Under the 10 mm top of a welding table, three lengthwise ribs stiffen it and set the other parts in position; that makes 900 a year. Take the middle of the rib's upper edge, on the underside of the top, as datum. The top has 10.2 mm blind holes, 4.5 mm deep, at x = ±300. End plates have their inner faces at x = ±590, with the same size of blind hole 50 mm below the datum. Four cross ribs, 6 mm thick and 100 mm deep, pass through at x = ±150 and ±400; they are fitted from below and are slotted 50.5 mm down from their upper edges. Beside the outer two, leg brackets have tabs 20 mm wide and 6 mm long, centred at x = ±431.5 and ±561.5, with their upper faces 78 mm below the datum. Spatter must be reachable by hand in the end bays. Each rib carries about 2,700 N spread along it.

The rib is laser cut from 6 mm S355, 100 mm deep to match the cross ribs. Its tongues are 8 mm wide and 4 mm long; with the thickness they measure 10 mm across the diagonal and fit the 10.2 mm holes. Two enter the top and one enters each end plate.

Cross ribs come from below, so the slots open at the lower edge. They are 50.5 mm deep, which leaves 1 mm free between the two slot floors. They are 6.5 mm wide, with one flank on the true position and the play on the other. The 49.5 mm left above a slot would see about 150 MPa even without help from the top.

Notches 20.3 mm wide stop 78 mm below the upper edge and seat the bracket tabs. Between crossings, windows 50 mm high save weight. Each end bay has a 90 x 50 mm hand hole with 15 mm corners, level with the bracket's upper face, so that spatter can be swept out.

The model, in FreeCAD:

```python
"""Long rib."""

import FreeCAD as App
import Part
from FreeCAD import Vector

LENGTH = 1200
HEIGHT = 902
PLATE_T = 10
INNER_L = LENGTH - 2 * PLATE_T
UNDERSIDE = HEIGHT - PLATE_T
RIB_T, RIB_H, RIB_PLAY, MOUNT_PLAY = 6, 100, 0.5, 0.3
CROSS_RIB_X = (-400, -150, 150, 400)
WINDOW_H, WINDOW_R, WINDOW_LAND, HAND_HOLE_L = 50, 15, 45, 90
BAY_W = INNER_L / 2 - CROSS_RIB_X[-1] - RIB_T / 2
SPIGOT_W, SPIGOT_L, SPIGOT_X = 8, 4, (-300, 300)  # the ribs' spigots (tongues) locate top and end plates by blind holes
END_T = 12  # thickness of the mounts, which are the leg brackets
MOUNT_Z = HEIGHT - 100
TAB_W, TAB_SPAN, TAB_SEAT = 20, 130, UNDERSIDE - MOUNT_Z - END_T  # a mount's four tabs seat in notches of the ribs
length = INNER_L
crossings = CROSS_RIB_X
slot_edge = -RIB_H
top_spigots = SPIGOT_X


def block(x, y, w, h):
    """Block of the rib's thickness, centred on x, with its low side at y."""
    return Part.makeBox(w, h, RIB_T, Vector(x - w / 2, y, -RIB_T / 2))


def window(x, y, w):
    """Block of the windows' height with rounded corners."""
    b = block(x, y, w, WINDOW_H)
    return b.makeFillet(WINDOW_R, [e for e in b.Edges if e.BoundBox.ZLength > RIB_T / 2])


spigots = [block(x, -SPIGOT_L, SPIGOT_W, 2 * SPIGOT_L) for x in top_spigots]
spigots += [block(x, -RIB_H / 2 - SPIGOT_W / 2, 2 * SPIGOT_L, SPIGOT_W) for x in (-length / 2, length / 2)]
plate = block(0, -RIB_H, length, RIB_H).multiFuse(spigots).removeSplitter()

cuts = []
for x in crossings:  # one flank locates, the other has the play
    cuts.append(block(x + RIB_PLAY / 2, slot_edge - RIB_H / 2 - RIB_PLAY, RIB_T + RIB_PLAY, RIB_H + 2 * RIB_PLAY))
for a, b in zip(crossings, crossings[1:]):
    cuts.append(window((a + b) / 2, -RIB_H / 2 - WINDOW_H / 2, b - a - 2 * WINDOW_LAND))
for x in (-(length - BAY_W) / 2, (length - BAY_W) / 2):  # end bays: a hand hole level with the mount, two notches
    cuts.append(window(x, -TAB_SEAT, HAND_HOLE_L))
    for dx in (-TAB_SPAN / 2, TAB_SPAN / 2):
        cuts.append(block(x + dx, -TAB_SEAT - RIB_H, TAB_W + MOUNT_PLAY, RIB_H))

result = plate.cut(cuts).removeSplitter()
Part.show(result)
```
